Five thin wires come up out of a robot's mast and bend outward onto the floor of its arm. On the way they pass the rim of a steel ring. They need a smooth edge there. Depths are measured from the arm's floor.

- Steel ring: its rim lies 1.5 mm deep, inside a 69 mm hole in the floor. Its bore is 59 mm down to 9 mm deep, and 55 mm below that.
- Wires: a bundle 2.5 mm across, rising 22 mm from the axis.
- Beyond 19 mm from the axis, a pulley turns 5.5 mm above the floor. A lug under it sweeps 0.5 mm above the floor, from 36.5 mm off the axis outward. It swings through only part of a turn, and stays over 90° from the wires.
- Mast, ring and arm turn as one, so the wires lie still but may tremble.
- The air is class 1, and wafers travel just above the arm.
- Plan on 300 a year.

The guard has to put plastic between the wires and the ring's rim, without making a new step. PEEK doesn't cut insulation and sheds little dust. It is turned from tube, as 300 a year don't pay for a mould.

A lip 68 mm across and 1.5 mm thick lies on the ring's rim. It fills the hole in the floor and ends level with it, so the wires run straight on and keep the full 5.5 mm under the pulley. The lip stops 2.5 mm short of the sweeping lug.

Below the lip, a sleeve of 58.9 mm reaches 7 mm into the ring and is bonded there. It ends 0.5 mm above the ring's step, so that the lip seats first. The 54 mm bore stands 0.5 mm inside the steel bore below, which keeps the wires off that edge too.

The corners have 0.6 mm chamfers where the wires bend.

The model, in build123d:

```python
"""Wire guard. Bonded into the steel ring; the mast's wires bend over its lip. z points up, and z = 0 lies 11 mm below the arm's floor"""

from build123d import *

BOND = 0.05  # room for adhesive, on each side
LEAD_IN = 0.4
RING_T = 5.5
RING_PILOT = 69
RING_PILOT_H = 4
RING_BORE = 55
GUARD_D, GUARD_SEAT, GUARD_LIP = RING_BORE + 4, 2, 1.5


def stepped(start, outside, inside=(), zero=0, edge=LEAD_IN):
    """Half section of a turned piece, from start upward in steps of (diameter, up to), with its corners chamfered. Heights count from zero."""
    def flank(rows):
        heights = [start, *(z for _, z in rows)]
        return [Vector(d / 2, z - zero) for (d, z1), z0 in zip(rows, heights) for z in (z0, z1)]

    ring = flank(outside) + flank(inside or [(0, outside[-1][1])])[::-1]
    points = []
    for before, here, after in zip(ring[-1:] + ring, ring, ring[1:] + ring[:1]):
        a, b = here - before, after - here
        broken = here.X > 0 and a.cross(b).Z > 0 and min(a.length, b.length) > 2.4 * edge > 0
        points += [here - a.normalized() * edge, here + b.normalized() * edge] if broken else [here]
    with BuildSketch(Plane.XZ) as section:
        Polygon(*points, align=None)
    return section.sketch


def turn(*steps, **sizes):
    revolve(stepped(*steps, **sizes), Axis.Z)


rim = RING_T + RING_PILOT_H
with BuildPart() as guard:
    turn(GUARD_SEAT + 0.5, [(GUARD_D - 2 * BOND, rim), (RING_PILOT - 1, rim + GUARD_LIP)], [(RING_BORE - 1, rim + GUARD_LIP)], edge=0.6)

result = guard.part
```
